A bomb disposal robot looks ahead through a panel on the front wall of its hull, which carries a camera and a lamp and must keep rain and jets out; 60 are needed a year. Measured from the panel's centre, the camera sits 22 mm to one side, with an M12 × 1 body 16 mm long behind a head 16 mm across and 3 mm high, and the potted lamp, 25.6 × 15.6 mm and 5 mm high over its lenses, sits 40 mm to the other side and 2 mm down, its 1.5 mm lead entering the wall 64 mm out and 4 mm down. The wall offers a field of 176 × 36 mm, set back 11 mm behind the hull's foremost edge, and a rubber gasket 0.8 mm high when squeezed lies between. Behind the camera the wall has a 13 mm hole for its body.

Both fittings should lie behind the hull's foremost edge, which is 10.2 mm in front of the gasket. I make the panel 7 mm thick, and the camera's head then ends at 9 mm. The panel is milled from 6061 from both faces, 162 × 30 mm.

The lamp lies in a pocket 5 mm deep, which brings its lenses level with the front face. A channel 4 mm deep in the back leads its cable to the hole in the wall, so no cable shows outside. The channel opens into the pocket's floor, so the lamp is bedded in sealant all round, which holds it and keeps water out of the hull. The camera screws into an M12 thread through the full thickness.

Two fields on the front are sunk by 1 mm, and the camera's flange seats in one of them. The 6 mm bar left between them gives the middle screws' heads, 5.6 mm across, a full countersink. Six M2.5 screws in three pairs, 76 mm apart, press the long narrow gasket at its ends and in its middle. The front edge has a 1 mm chamfer.

CAD program (CadQuery, mm):

```python
"""Camera panel. The dark panel in the nose; x runs across the robot and z forward."""

import cadquery as cq

PANEL_Y = 81
PANEL_HIGH = 30
LENS_Y = 22
LAMP_Y = -40
LAMP_LEAD = (-64, -4)
PANEL_SCREWS = [(y, z) for y in (-76, 0, 76) for z in (-10, 10)]
CLEARANCE = {2: 2.4, 2.5: 2.9, 3: 3.4, 4: 4.5, 5: 5.5, 6: 6.6, 8: 9}
SUNK_HEAD = 2.24  # ISO 10642, times the thread


def block(x0, x1, y0, y1, z0, z1, r):
    return (
        cq.Workplane("XY", origin=(x0, y0, z0))
        .box(x1 - x0, y1 - y0, z1 - z0, centered=False)
        .edges("|Z")
        .fillet(r)
    )


panel = block(-PANEL_Y, PANEL_Y, -PANEL_HIGH / 2, PANEL_HIGH / 2, 0, 7, 4)
panel = panel.faces(">Z").edges().chamfer(1)

panel = panel.cut(block(LAMP_Y - 13, LAMP_Y + 13, -10, 6, 2, 7, 3))

recess = block(3, 70, -11, 11, 6, 7, 3.5)
panel = panel.cut(recess).cut(recess.mirror("YZ"))

lead = block(LAMP_LEAD[0] - 3.5, LAMP_Y - 6, LAMP_LEAD[1] - 3.5, LAMP_LEAD[1] + 3.5, 0, 4, 3.4)  # for the lamp's lead
panel = panel.cut(lead)

panel = (
    panel.faces(">Z")
    .workplane(origin=(0, 0, 0))
    .pushPoints([(LENS_Y, 0)])
    .hole(12)
)
panel = (
    panel.faces(">Z")
    .workplane(origin=(0, 0, 0))
    .pushPoints(PANEL_SCREWS)
    .cskHole(CLEARANCE[2.5], SUNK_HEAD * 2.5, 90)
)

result = panel
```
